- Double-acting piston for a 16 mm anodised aluminium cylinder, 6 bar, 25.4 mm stroke.
- It carries three bought rings: a seal 16 x 9 x 2.1, a split guide ring 16 x 13 x 3.9, and a split magnet 15.4 x 10.5 x 3.9 that works switches outside the cylinder.
- Rod, from above: M4, 7.5 mm long, with a 5.95 mm shoulder that bears on the piston's top.
- When the rod's far end is joined, the piston is already in the cylinder and only its underside can be reached. It must be turned from there with 1 Nm.
- Below, it lands on a rubber ring, 11.8 outside and 4.5 inside, with 86 N at the usual 5 bar and 104 N at 6 bar.
- Above, it stays 0.65 mm clear of the rod's gland.
- Make 1,500 a year.

The magnet's field has to reach the switches, so the piston is aluminium. 7075-T6 also gives a firm M4 thread and seat for the rod.

Its 15.7 mm body never touches the cylinder; the guide ring does. From below come the seal, the magnet and the guide ring, in grooves with roots of 9, 10.5 and 13 mm. Each groove is slightly wider than its ring. All are turned in one chucking with the thread, so they run true to the rod.

For tightening, the underside has a 4 mm hexagon socket, 3 mm deep, broached into a drilled hole. About 3 mm of metal remain between it and the thread's hole, so no air leaks through. A 9 mm boss on top takes the rod's shoulder. The overall length is 19 mm.

The part in FreeCAD (millimetres):

```python
"""Piston."""

import FreeCAD as App
import Part
from FreeCAD import Vector
from math import cos, pi, radians, sin, tan

edge_break = 0.3
drill_point = 140
tap_room = 1.3  # drilled beyond a blind thread
rod_thread_d, rod_pitch = 4, 0.7  # M4 at both ends, tightened to 1 Nm with threadlocker
shoulder_break = 0.1  # on the rod's shoulders and the threads' mouths, which leaves 12 mm2 to bear
bore_d = 16
piston_d, piston_l = 15.7, 19
piston_boss_d, piston_boss_l = 9, 2
piston_thread_l = 8.7
socket_af, socket_depth, socket_drilled, socket_mouth = 4, 3, 4.5, 0.5
seal_groove = (9, 2, 2.5)  # piston seal 16 x 9 x 2.1
magnet_groove = (10.5, 6, 4)
band_groove = (13, 11.5, 4)


def point_length(d, angle=drill_point):
    """Length of a drill's point."""
    return d / 2 / tan(radians(angle / 2))


def drilling(d, depth, core_d=None, core_depth=None, mouth=edge_break):
    """What a chamfered blind hole takes away below z = 0; a thread has a deeper core hole."""
    hole = Part.makeCylinder(d / 2, depth, Vector(0, 0, -depth))
    parts = []
    if core_d:
        parts.append(Part.makeCylinder(core_d / 2, core_depth - depth, Vector(0, 0, -core_depth)))
    core_d, core_depth = core_d or d, core_depth or depth
    point = point_length(core_d)
    parts.append(Part.makeCone(0, core_d / 2, point, Vector(0, 0, -core_depth - point)))
    parts.append(Part.makeCone(d / 2, d / 2 + mouth, mouth, Vector(0, 0, -mouth)))
    return hole.multiFuse(parts).removeSplitter()


def tapping(d, pitch, depth, **form):
    return drilling(d, depth, d - pitch, depth + tap_room, **form)


def groove_ring(groove, reach_d):
    """Ring that a turned groove takes away, from its root to the diameter reach_d."""
    root_d, start, width = groove
    base = Vector(0, 0, start)
    return Part.makeCylinder(reach_d / 2, width, base).cut(Part.makeCylinder(root_d / 2, width, base))


thread = tapping(rod_thread_d, rod_pitch, piston_thread_l, mouth=shoulder_break)
socket = drilling(socket_af, socket_drilled, mouth=socket_mouth)

shoulder_z = piston_l - piston_boss_l
piston = Part.makeCylinder(piston_d / 2, shoulder_z)
piston = piston.makeChamfer(edge_break, [e for e in piston.Edges if isinstance(e.Curve, Part.Circle)])
boss = Part.makeCylinder(piston_boss_d / 2, piston_boss_l, Vector(0, 0, shoulder_z))
boss = boss.makeChamfer(edge_break, [e for e in boss.Edges if abs(e.CenterOfMass.z - piston_l) < 1e-4])
piston = piston.fuse(boss).removeSplitter()
for groove in (seal_groove, magnet_groove, band_groove):
    piston = piston.cut(groove_ring(groove, bore_d))
piston = piston.cut(thread.translated(Vector(0, 0, piston_l)))

# Hexagon socket for a 4 mm key, ISO 2936
piston = piston.cut(socket.rotated(Vector(0, 0, 0), Vector(1, 0, 0), 180))
corner_r = socket_af / 2 / cos(pi / 6)
corners = [Vector(corner_r * cos(i * pi / 3), corner_r * sin(i * pi / 3), 0) for i in range(6)]
hexagon = Part.Face(Part.makePolygon(corners + corners[:1]))
piston = piston.cut(hexagon.extrude(Vector(0, 0, socket_depth)))

result = piston.removeSplitter()
Part.show(result)
```
